Fixed axle of a hub motor wheel; 1,000 a year. Millimetres from the tyre's middle, + toward the chassis.

- Chassis: M16 x 2 with flats 12 apart, 61.5 to 92; 17 shank behind. A split block clamps the shank from 55 on, and the flats; a nut only retains the axle, at 25 N m.
- Two bearings, bore 17, at 25 to 35 on each side. The + one is fixed both ways; the - one slides, pushed outward by a spring and shim 3.5 long.
- Seal lip on 17, at 37 to 43.
- Stator hub: bore 20, from -18 to 4, keyway 6 wide, pressed on from the - end.
- A 6.5 cable enters at the + end through a 10 x 6 grommet. Its cores leave sideways between 6 and 23, opposite the key.
- An M6 guide rod screws into the - end; a cover's floor lies at -36.5.
- Loads: 640 N upright, up to 20 off the tyre's middle, 200 N sideways at radius 100, 12 N m. Outdoors, wet.

Bending at the thread decides the steel. With the side force, 640 x 81.5 + 200 x 100 gives 72 N m on about 200 mm³, or 360 MPa, if the block grips only the flats. I choose 42CrMo4, turned, milled, tempered, ground and nickel plated.

The cable bore is 7.5, just enough for the sheath. It widens to 9.5 only in the last 8 mm, where the grommet sits and the moment has faded. The bore stops blind at a window 8 wide and 16 long, cut into a 24 collar so that enough metal remains around it.

The collar's lower face stops the stator hub at 4, and its upper end is bevelled down to meet only the bearing's inner ring. Circlip grooves close the hub's seat and the fixed bearing's. The hub seat is 20.04 for a press fit, and the journals are 16.988 so that the free bearing slides. The seal's track is cut to 16.92 to leave room for nickel, and the thread is cut under size for it too, with its crests at 15.85. The journals and the hub seat are masked from the nickel: 0.01 a side would add 0.02 and take up the free bearing's play of 0.012. The closed end stops at -34.5, 2 mm short of the cover.

The part in CadQuery (millimetres):

```python
"""Shaft."""

import math
import cadquery as cq

DRILL_POINT = 140
EDGE, LEAD_IN = 0.3, 0.5
BEARING_BORE = 17
BEARING_W = 10
BEARING_Z = 25
SHAFT_END = 92
SHOULDER_Z = 61.5
THREAD_D = 16
FLATS = 12
THREAD_CHAMFER = 1.3
MARK_Z = 58.5
MOUTH_D = 9.5
CABLE_BORE = 7.5
BORE_TIP = 19.5
MOUTH_L = 8
TRACK_D = 16.92  # the seal's track, which its nickel brings to 17 h11
JOURNAL_PLAY = 0.012  # the middle of g6, so that the floating bearing slides
CLIP_D = 16.2
CLIP_W = 1.1
SEAT_CLIP_D = 19
SEAT_CLIP_W = 1.3
SEAT_D, SEAT_PRESS, COLLAR_D, COLLAR_Z, COLLAR_END = 20, 0.04, 24, 4, 23.5
SHAFT_START = -34.5
WASHER_H = 2.5
SHIM_T = 1
GUIDE_D, GUIDE_DEPTH, GUIDE_DRILL, GUIDE_DRILL_DEPTH, GUIDE_MOUTH = 6, 10, 5, 13, 8  # M6 and a centre, for the rod that guides the rotor on
WINDOW_W, WINDOW_Z, WINDOW_L, WINDOW_FLOOR = 8, 14.5, 16, 4
KEY_W = 6
KEY_L = 18
KEY_Z = -7
KEY_DEPTH = 3.5
CARRIER_Z = -18
JOURNAL_D = BEARING_BORE - JOURNAL_PLAY
STEP_Z = WASHER_H + SHIM_T - BEARING_Z


def point_length(d):
    return d / 2 / math.tan(math.radians(DRILL_POINT / 2))


def tapped_hole(d, depth, drill, drill_depth):
    """A blind tapped hole, from z = 0 down."""
    return (
        cq.Workplane("XZ")
        .polyline([(0, 0), (0, -drill_depth - point_length(drill)), (drill / 2, -drill_depth), (drill / 2, -depth), (d / 2, -depth), (d / 2, 0)])
        .close()
        .revolve(360, (0, 0, 0), (0, 1, 0))
    )


def shaft_outline():
    """From the closed end to the threaded end, without the grooves."""
    journal, seat, collar, thread = JOURNAL_D / 2, (SEAT_D + SEAT_PRESS) / 2, COLLAR_D / 2, THREAD_D / 2
    return [(journal - LEAD_IN, SHAFT_START), (journal, SHAFT_START + 2 * LEAD_IN), (journal, STEP_Z), (seat - EDGE, STEP_Z), (seat, STEP_Z + 2 * LEAD_IN), (seat, COLLAR_Z),
            (collar, COLLAR_Z), (collar, COLLAR_END), (collar - BEARING_Z + COLLAR_END, BEARING_Z), (journal, BEARING_Z), (journal, SHOULDER_Z - LEAD_IN),
            (BEARING_BORE / 2 - EDGE, SHOULDER_Z), (thread, SHOULDER_Z), (thread, SHAFT_END - THREAD_CHAMFER), (thread - THREAD_CHAMFER, SHAFT_END)]


def cable_bore():
    """From the threaded end in: the grommet's seat, then the narrower bore."""
    mouth, bore, seat = MOUTH_D / 2, CABLE_BORE / 2, SHAFT_END - MOUTH_L
    return [(mouth + EDGE, SHAFT_END), (mouth, SHAFT_END - EDGE), (mouth, seat), (bore, seat - point_length(MOUTH_D - CABLE_BORE)), (bore, BORE_TIP + point_length(CABLE_BORE)), (0, BORE_TIP)]


def groove(d, z, width):
    """A ring that turns the shaft down to d, from z up."""
    return cq.Workplane("XY", origin=(0, 0, z)).circle(COLLAR_D / 2 + 1).circle(d / 2).extrude(width)


guide = tapped_hole(GUIDE_D, GUIDE_DEPTH, GUIDE_DRILL, GUIDE_DRILL_DEPTH)
flats = (
    cq.Workplane("XY", origin=(0, 0, SHOULDER_Z))
    .pushPoints([(-(FLATS + THREAD_D) / 2, 0), ((FLATS + THREAD_D) / 2, 0)])
    .rect(THREAD_D, THREAD_D)
    .extrude(SHAFT_END)
)
keyway = cq.Workplane("YZ", origin=(SEAT_D / 2 - KEY_DEPTH, 0, KEY_Z)).slot2D(KEY_L, KEY_W, 90).extrude(KEY_W)
window = cq.Workplane("YZ", origin=(WINDOW_FLOOR, 0, WINDOW_Z)).slot2D(WINDOW_L, WINDOW_W, 90).extrude(-COLLAR_D)  # the wires leave the bore here

shaft = (
    cq.Workplane("XZ")
    .polyline([(0, SHAFT_START + GUIDE_MOUTH / 2), (GUIDE_MOUTH / 2, SHAFT_START), *shaft_outline(), *cable_bore()])
    .close()
    .revolve(360, (0, 0, 0), (0, 1, 0))
    .cut(groove(TRACK_D, BEARING_Z + BEARING_W, SHAFT_END))
    .cut(groove(CLIP_D, BEARING_Z + BEARING_W, CLIP_W))
    .cut(groove(CLIP_D, MARK_Z, CLIP_W))
    .cut(groove(SEAT_CLIP_D, CARRIER_Z - SEAT_CLIP_W, SEAT_CLIP_W))
    .cut(guide.rotate((0, 0, 0), (1, 0, 0), 180).translate((0, 0, SHAFT_START)))
    .cut(flats)
    .cut(keyway)
    .cut(window)
)

result = shaft
```
